In a turbomolecular pump, fixed vanes between two rotor rows turn the gas so that the next row can strike it downward again. Two of these pieces, entering from opposite sides after the one-piece rotor is in, complete a stage, and each pump has two such stages, so 4,800 pieces are needed a year. From the top of the spacer ring they rest on, the rotor row below ends at −1 mm and the row above starts at +9 mm, both 132.5 mm across and turning anticlockwise seen from above, round a 68 mm hub; spacer rings of 134 mm bore clamp the edge from both sides inside a 142 mm lip, at most 1 mbar acts across a piece (100 Pa × 0.0051 m² = 0.5 N), and it meets halogen etch gas and 120 °C.

At 4,800 a year, with 16 vanes in each, milling would be slow, so I stamp each half from 0.8 mm 6061-T6 sheet and bend the vanes up. Nickel plating protects it from the etch gas.

All vanes rise from one side. The underside stays flat, slides in over the spacer ring and clears the row below by 1 mm. The vanes stand at 45 degrees and lean against the rotor blades. The piece is about 6.9 mm high, which leaves 2 mm to the row above.

Each vane hangs on a 1.8 mm spoke, between an outer rim and a 2 mm inner rim that ties the spokes together. The bends have a 2.4 mm inside radius, three times the sheet, as hard T6 cracks in tight bends.

The outer rim is 141.8 mm across to fit the lip. It reaches at least 1.5 mm inside the spacer rings and so covers the gap at the blade tips. The bore is 70 mm, 1 mm clear of the hub, and the halves meet with a 0.2 mm gap.

The part in CadQuery (millimetres):

```python
"""Upper stator."""

from math import cos, radians, sin
import cadquery as cq

ROTOR_D = 132.5
HUB_D = 68
BLADE_GAP = 1
TIP_GAP, RIM_LAP = 0.75, 1.5  # the stators' rims reach in over the gap at the blade tips
UPPER_STATOR = (8, HUB_D, 45)
VANES, VANE_T, VANE_BEND, SPOKE, SLIT, INNER_RIM, SPLIT, BEND_K = 32, 0.8, 2.4, 1.8, 1, 2, 0.1, 0.43
STACK_BORE = ROTOR_D + 2 * TIP_GAP
STATOR_D = 142
STACK_PLAY = 0.1
VANE_TIP, VANE_STEP = STACK_BORE / 2 - RIM_LAP - SLIT, 360 / VANES


def vane_root(hub):
    return hub / 2 + BLADE_GAP + INNER_RIM + SLIT


def vane_allowance(angle):
    return radians(angle) * (VANE_BEND + BEND_K * VANE_T)


def vane_edge(hub):
    """Tip and root of a vane's free edge, in the flat."""
    return [(r * cos(radians(VANE_STEP)), SLIT / 2 - r * sin(radians(VANE_STEP))) for r in (VANE_TIP, vane_root(hub))]


def stator_half(hub, angle):
    """A vane is bent up from each spoke; the underside stays flat, so the half slides in over the ring below."""
    root, hinge = vane_root(hub), -SLIT / 2 - SPOKE
    fold = VANE_T + VANE_BEND
    bend = (
        cq.Workplane("XZ", origin=(0, hinge, 0))
        .moveTo((root + VANE_TIP) / 2, VANE_T / 2)
        .rect(VANE_TIP - root, VANE_T)
        .revolve(angle, (0, fold), (-1, fold))
    )
    vane = (
        cq.Workplane("XY", origin=(0, vane_allowance(angle), 0))
        .polyline([(r, hinge - vane_allowance(angle)) for r in (root, VANE_TIP)] + vane_edge(hub))
        .close()
        .extrude(VANE_T)
        .rotate((0, hinge, fold), (-1, hinge, fold), angle)
    )
    spoke_start = root - 2 * SLIT
    spoke = (
        cq.Workplane("XY", origin=(spoke_start, hinge, 0))
        .box(VANE_TIP + 2 * SLIT - spoke_start, SPOKE, VANE_T, centered=False)
        .union(bend)
        .union(vane)
    )

    outer_rim = (
        cq.Workplane("XY")
        .circle((STATOR_D - 2 * STACK_PLAY) / 2)
        .polygon(VANES, 2 * (VANE_TIP + SLIT))
        .extrude(VANE_T)
    )
    inner_rim = (
        cq.Workplane("XY")
        .polygon(VANES, 2 * (root - SLIT))
        .circle(hub / 2 + BLADE_GAP)
        .extrude(VANE_T)
    )
    half_space = cq.Workplane("XY", origin=(SPLIT, 0, 0)).box(
        STATOR_D, 2 * STATOR_D, STATOR_D, centered=(False, True, True)
    )
    half = outer_rim.union(inner_rim).intersect(half_space)
    for i in range(VANES // 2):
        half = half.union(spoke.rotate((0, 0, 0), (0, 0, 1), (i + 1) * VANE_STEP - 90))
    return half


result = stator_half(*UPPER_STATOR[1:])
```
